The driven wheel of a robot vacuum cleaner is 62 mm across and 16 mm wide, with a TPU tyre moulded directly over this hub. Measured inward from the wheel's middle plane, a 5 mm steel axle begins at 0.8 mm. It has a flat 1.5 mm from its axis, which runs to 9 mm, and an M2 thread in its end for a screw with a 4 mm head. The gear case's wall stands at 10 mm, with a boss 11 mm across that rises from it to 9 mm. The wheel carries 8 N and up to 0.25 N·m, in both directions, among dust and long hair that must not wind into the bearing. Two go into each robot, 200,000 a year.

I mould the hub in ABS as a rim, 54 mm across and up to 2 mm thick, on a 1.6 mm web in the middle plane. Six ribs on each side stiffen the web, and the mould parts at the rim's middle.

The bore is 4.96 mm with a matching flat, so it sits tight on the axle from 0.8 to 8.2 mm; from there to its mouth at 8.6 mm it widens as a lead-in. At 0.25 N·m the flat's edge presses with about 26 MPa, below the 40 MPa or so at which ABS yields. The axle's end stops on the web, and the screw goes through it from outside, its head sunk in a recess.

Against hair, a skirt round the hub reaches to 9.5 mm and so overlaps the case's boss by 0.5 mm, with about 0.75 mm of gap.

Six keys stand 0.9 mm out of the rim and lock the tyre: 0.25 N·m is about 9 N there, or 1.5 N a key. The gate lies on one of them, where the tyre covers it.

CAD program (build123d, mm):

```python
"""Wheel hub."""

import math
from functools import cache
from build123d import *

def sin(a):
    return math.sin(math.radians(a))


def cos(a):
    return math.cos(math.radians(a))


def tan(a):
    return math.tan(math.radians(a))


def polar(r, a, x=0, y=0):
    return x + r * cos(a), y + r * sin(a)


ADD, CUT = Mode.ADD, Mode.SUBTRACT
ON_Z = (Align.CENTER, Align.CENTER, Align.MIN)
MIDDLE = [(0, 0)]
thin = 1.6
draft_usual = 1
draft_least = 0.6
root_r = 0.8
rib_root_r = 0.5
rib_t = 1.2
tight = 0.04
wheel_w = 16
wheel_x = 110
hub_r = 27
case_x = 100
axle_d = 5
axle_flat = 1.5
axle_hub_z = -1.4


def drafted(outline, z0, z1, angle=draft_usual):
    """A solid from z0 to z1 that has this outline at z1, and grows toward z0 by the draft."""
    face = outline.face()
    solid = Solid.extrude(face.moved(Pos(0, 0, z1)), (0, 0, z0 - z1))
    if not angle:
        return solid
    sides = [f for f in solid.faces() if abs(f.normal_at().Z) < 0.5]
    return solid.draft(sides, Plane((0, 0, z1), z_dir=(0, 0, z1 - z0)), angle)


def at(spots):
    return Locations(*[Location((s[0], s[1], 0), s[2] if len(s) > 2 else 0) for s in spots])


def oblong(w, l, r=0, x=0, y=0):
    with BuildSketch(mode=Mode.PRIVATE) as outline:
        with Locations((x, y)):
            if 2 * r >= min(w, l):
                SlotOverall(max(w, l), min(w, l), rotation=90 * (l > w))
            else:
                RectangleRounded(w, l, r) if r else Rectangle(w, l)
    return outline.sketch


def boss(spots, z0, z1, d, mode=ADD, angle=draft_least):
    """Round bosses, pins or cored holes from z0 to z1, d across at z1."""
    radii = (d / 2 + abs(z1 - z0) * tan(angle), d / 2)
    with Locations(*[(s[0], s[1], min(z0, z1)) for s in spots]):
        if angle:
            Cone(*(radii if z1 > z0 else radii[::-1]), abs(z1 - z0), align=ON_Z, mode=mode)
        else:
            Cylinder(d / 2, abs(z1 - z0), align=ON_Z, mode=mode)


def hole(spots, z0, z1, d, lead=0, mode=CUT):
    """Straight holes, with a lead-in at z0."""
    boss(spots, z0, z1, d, mode, 0)
    if lead:
        boss(spots, z0, z0 + math.copysign(lead + 0.1, z1 - z0), d - 0.2, mode, 45)


def pad(spots, z0, z1, w, l, r=0, mode=ADD, angle=draft_least):
    """Pads, ribs or pockets from z0 to z1, w by l at z1."""
    solid = drafted(oblong(w, l, r), z0, z1, angle)
    with at(spots):
        add(solid, mode=mode)


def tapered(*levels):
    """A solid through these pairs of outline and height."""
    return Solid.make_loft([outline.face().outer_wire().moved(Pos(0, 0, z)) for outline, z in levels], ruled=True)


def section(points, rounds=None, plane=Plane.XZ):
    """A closed profile; rounds gives the radius at numbered corners."""
    with BuildSketch(plane, mode=Mode.PRIVATE) as profile:
        with BuildLine():
            Polyline(*points, close=True)
        make_face()
        for k, r in (rounds or {}).items():
            fillet(profile.vertices().sort_by_distance(points[k])[0], r)
    return profile.sketch


def turned(points, rounds=None, mode=ADD):
    revolve(section(points, rounds), Axis.Z, mode=mode)


def blend(builder, r, where):
    """Rounds the hollow corners of what is built so far, those whose middle passes the test where."""
    corners, faces = [], {}
    for face in builder.faces():
        for edge in face.edges():
            faces.setdefault(edge, []).append(face)
    for edge, pair in faces.items():
        if len(pair) == 2 and where(middle := edge @ 0.5):
            a, b = [face.normal_at(middle) for face in pair]
            if a.get_angle(b) > 45 and builder.part.is_inside(middle + (a - b).normalized() * 0.1):
                corners.append(edge)
    fillet(corners, r)


def at_height(*levels):
    return lambda point: any(abs(point.Z - z) < 0.01 for z in levels)


def flatted(d, flat):
    with BuildSketch(mode=Mode.PRIVATE) as outline:
        Circle(d / 2)
        with Locations((flat, 0)):
            Rectangle(d, d, align=(Align.MIN, Align.CENTER), mode=CUT)
    return outline.sketch


def keyed_bore(d, flat, z0, z1):
    """A bore with a flat, and a lead-in all round at z0."""
    add(drafted(flatted(d, flat), z0, z1, 0), mode=CUT)
    add(tapered((flatted(d + 0.8, flat + 0.4), z0), (flatted(d - 0.2, flat - 0.1), z0 + math.copysign(0.5, z1 - z0))), mode=CUT)


@cache
def make_wheel_hub():
    half, web, nave = wheel_w / 2, thin / 2, axle_hub_z + wheel_x - case_x
    with BuildPart() as hub:
        turned([(0, -web), (hub_r - 2, -web), (hub_r - 1.85, -half), (hub_r - 0.1, -half), (hub_r, 0), (hub_r - 0.1, half), (hub_r - 1.85, half), (hub_r - 2, web), (0, web)])
        boss(MIDDLE, web, nave, axle_d + 4.4)
        turned([(6.1, web), (7.5, web), (7.35, nave + 0.9), (6.25, nave + 0.9)])  # skirt against hair
        pad([(*polar(16.2, a), a) for a in range(0, 360, 60)], web, half - 2, 18.6, rib_t)
        pad([(*polar(15.2, a), a) for a in range(0, 360, 60)], -web, -half + 3, 20.4, rib_t)
        boss(MIDDLE, -web, -half + 3, 11.4)
        blend(hub, root_r, lambda p: 7 < math.hypot(p.X, p.Y) or p.Z < 0)
        blend(hub, rib_root_r, at_height(web))
        boss(MIDDLE, -half + 3, -web, 8.4, CUT)
        pad([(*polar(hub_r, a), a) for a in range(30, 360, 60)], -1, 1, 1.8, 8, angle=0)  # keys for the tyre
        keyed_bore(axle_d - tight, axle_flat, nave, web)
        hole(MIDDLE, -web, web, 2.2)
    return hub.part


result = make_wheel_hub()
```
